Wanted: the driven wheel of a gearhead's middle stage, 3.5 to 1. Its pinion has 12 spur teeth, module 0.7, 20°, profile shift +0.35, hardened to 60 HRC, on an axis 18.9 mm away.

The wheel is pressed on a 10.03 mm seat. Space is tight. Along the axis, from the wheel's front face, another wheel ends 1 mm ahead and the motor's pinion begins 8.7 mm behind; both overlap its rim. A 14 mm shaft passes at 22.5 mm centre distance. Torque is 3.4 N m in continuous duty, either way, and 9.8 N m when the machine jams. The case is filled with soft grease and never opened. 8,000 a year.

Twelve teeth times 3.5 gives 42, with a pitch diameter of 29.4 mm. The shift is -0.35, equal and opposite to the pinion's, so the centres stay at 18.9 mm. It also brings the tips down to 30.3 mm, which clears the passing shaft by 0.35 mm. Unshifted tips of 30.8 mm would leave only 0.1 mm.

The face is 8 mm wide and ends 0.7 mm short of the motor's pinion. In a jam the teeth carry 9.8/0.0147 = 670 N. With a form factor of about 0.3 that is 670/(8 × 0.7 × 0.3) = 400 MPa at the root, which a quenched and tempered steel would carry too. The flanks decide: in continuous duty 3.4/0.0147 = 230 N presses them together at about 1000 MPa, and such a steel at 30 HRC endures only some 750 MPa, a case-hardened one about 1500 MPa. So the wheel is 16MnCr5, hobbed from a turned blank, case-hardened to 58 HRC and ground.

The 10 mm bore gives the press fit and has a 0.4 mm lead-in at both ends. The body is a plain disc; at this size there is little to gain from a web.

CAD program (build123d, mm):

```python
"""Second wheel."""

import math
from build123d import *

LEAD_IN = 0.4  # chamfer at the mouth of a seat and on a shaft's end
DRILL_POINT = 140
STAGE_1 = dict(pinion=10, wheel=40, module=0.6, helix=31, shift=0.3, width=8)  # transverse module 0.7
STAGE_2 = dict(pinion=12, wheel=42, module=0.7, helix=0, shift=0.35, width=8)
STAGE_3 = dict(pinion=14, wheel=36, module=0.9, helix=0, shift=0.3, width=12)
PRESSURE_ANGLE, BACKLASH = 20, 0.04


def polar(radius, angle):
    return (radius * math.cos(math.radians(angle)), radius * math.sin(math.radians(angle)))


def gear(stage, which):
    """The hob's data for the pinion (right-handed, shifted out) or the wheel (left-handed, shifted in) of a stage."""
    sign = 1 if which == "pinion" else -1
    normal, teeth, shift = stage["module"], stage[which], sign * stage["shift"]
    pitch = normal * teeth / math.cos(math.radians(stage["helix"]))
    return dict(teeth=teeth, module=normal, shift=shift, helix=sign * stage["helix"], pitch=pitch,
                tip=pitch + 2 * normal * (1 + shift), root=pitch - 2 * normal * (1.25 - shift))


WHEEL_1, WHEEL_2, WHEEL_3 = (gear(stage, "wheel") for stage in (STAGE_1, STAGE_2, STAGE_3))
SECOND_SEAT = 10


def tan(degrees):
    return math.tan(math.radians(degrees))


def half_section(points):
    """A closed outline of (radius, z) points, to be revolved about Z."""
    with BuildSketch(Plane.XZ) as section:
        with BuildLine():
            Polyline(*points, close=True)
        make_face()
    return section.sketch


def hole(d, mouth, floor, lead=0.0, point=False):
    """The room of a hole along Z, with its lead-in and, if it is drilled blind, the drill's point."""
    way = math.copysign(1, floor - mouth)
    tip = floor + way * point * d / 2 / tan(DRILL_POINT / 2)
    rim = [(d / 2 + lead, mouth), (d / 2, mouth + way * lead)] if lead else [(d / 2, mouth)]
    with BuildPart() as room:
        revolve(half_section([(0, mouth), *rim, (d / 2, floor), (0, tip)]), Axis.Z)
    return room.part


def tooth_outline(g):
    """An involute gear's section, a tooth on +X."""
    beta = math.radians(g["helix"])
    alpha = math.atan(tan(PRESSURE_ANGLE) / math.cos(beta))
    base, root, tip = g["pitch"] / 2 * math.cos(alpha), g["root"] / 2, g["tip"] / 2
    thickness = g["module"] * (math.pi / 2 + 2 * g["shift"] * tan(PRESSURE_ANGLE)) / math.cos(beta) - BACKLASH

    def half_angle(r):
        roll = math.acos(min(base / r, 1))
        return math.degrees(thickness / g["pitch"] + math.tan(alpha) - alpha - math.tan(roll) + roll)

    start, step = max(base, root), 360 / g["teeth"]
    radii = [start + (tip - start) * (k / 4) ** 1.5 for k in range(5)]
    edges = []
    for middle in (k * step for k in range(g["teeth"])):
        for side in (-1, 1):
            flank = [Vector(polar(r, middle + side * half_angle(r))) for r in radii]
            edges.append(Edge.make_spline(flank))
            if root < start:
                edges.append(Edge.make_line(polar(root, middle + side * half_angle(start)), flank[0]))
        edges.append(Edge.make_three_point_arc(*(polar(tip, middle + k * half_angle(tip)) for k in (-1, 0, 1))))
        edges.append(Edge.make_three_point_arc(*(polar(root, middle + a) for a in (half_angle(start), step / 2, step - half_angle(start)))))
    return Face(Wire(edges))


def twist(g, length):
    """Degrees by which a helical tooth turns over this length."""
    return math.degrees(length * tan(g["helix"]) / (g["pitch"] / 2))


def teeth(g, start, length):
    section = tooth_outline(g).moved(Pos(0, 0, start))
    if g["helix"]:
        return Solid.extrude_linear_with_rotation(section, (0, 0, start), (0, 0, length), twist(g, length))
    return Solid.extrude(section, (0, 0, length))


g = WHEEL_2
width = STAGE_2["width"]
bore = SECOND_SEAT

with BuildPart() as wheel:
    add(teeth(g, 0, width))
    add(hole(bore, 0, width, LEAD_IN), mode=Mode.SUBTRACT)
    add(hole(bore, width, 0, LEAD_IN), mode=Mode.SUBTRACT)

result = wheel.part
```
